Between a robot's camera shelf and the gripper below it lies an open space 96 mm high, and this part closes its front so that workpieces don't strike the top of the gripper. It hangs from the underside of the 5 mm shelf, the datum, by two M4 x 12 countersunk screws 36 mm apart, symmetrical about the tool's centre line. The gripper's body is 76 mm wide, without the cover on its side, and must not be touched. Allow a knock of 50 N at the lower edge, from the front or behind; the hand moves with the arm, so low mass helps, and 150 are required each year.

A flat plate hung on edge is enough, cut by laser from 6061-T6 to keep the hand light. It weighs about 160 g.

It is 94 mm high, which leaves 2 mm above the gripper, and 92 mm wide, 8 mm more than the gripper's body on each side, except at the bottom corners, which are cut off. Towards the shelf it narrows to 56 mm, still wide enough for both screws. The two corners against the shelf are square, and all the others are rounded.

The screws enter the top edge, and that sets the thickness: 8 mm leaves 2 mm of metal on each side of an M4 thread. The threads are 9 mm deep, and the screws use 7 mm of them. A 50 N knock at the bottom gives 4.7 N m. Over half the thickness, that pulls each screw with 4,700 / 4 / 2 = 590 N.

The model, in build123d:

```python
"""Target plate."""

from functools import cache
from types import SimpleNamespace as Sizes
from build123d import *

PITCH = {2: 0.4, 2.5: 0.45, 3: 0.5, 4: 0.7, 5: 0.8, 6: 1, 8: 1.25, 10: 1.5}
TARGET = Sizes(x=130, t=8, w=92, neck=56, h=94, screws=36)
DOWN = (Align.CENTER, Align.CENTER, Align.MAX)


def outline(points):
    """A face from corners (x, y), (x, y, chamfer) or (x, y, -radius)."""
    with BuildSketch() as face:
        Polygon(*[p[:2] for p in points], align=None)
        for x, y, size in (p for p in points if len(p) > 2 and p[2]):
            corner = face.vertices().sort_by_distance((x, y, 0))[0]
            chamfer(corner, size) if size > 0 else fillet(corner, -size)
    return face.sketch if face.sketch.face().normal_at().Z > 0 else Sketch([-face.sketch.face()])


def drilled(at, d, depth):
    with Locations(*at):
        Cylinder(d / 2, depth, align=DOWN, mode=Mode.SUBTRACT)


def tapped(at, m, depth):
    """A blind thread, with its core hole three pitches deeper."""
    drilled(at, m, depth)
    drilled(at, round(m - PITCH[m], 1), depth + 3 * PITCH[m])


TARGET_SEATS = [Pos(0, s * TARGET.screws / 2, TARGET.t / 2) * Rot(0, 90, 0) for s in (-1, 1)]


@cache
def make_target_plate():
    """Hangs under the camera's nose and shields the gripper's top; x points up."""
    side = [(0, TARGET.neck / 2), (-20, TARGET.neck / 2, -10), (-40, TARGET.w / 2, -20), (14 - TARGET.h, TARGET.w / 2, -10), (-TARGET.h, TARGET.w / 2 - 14, -10)]
    with BuildPart() as part:
        extrude(outline(side + [(x, -y, *r) for x, y, *r in side[::-1]]), TARGET.t)
        tapped(TARGET_SEATS, 4, 9)
    return part.part


result = make_target_plate()
```
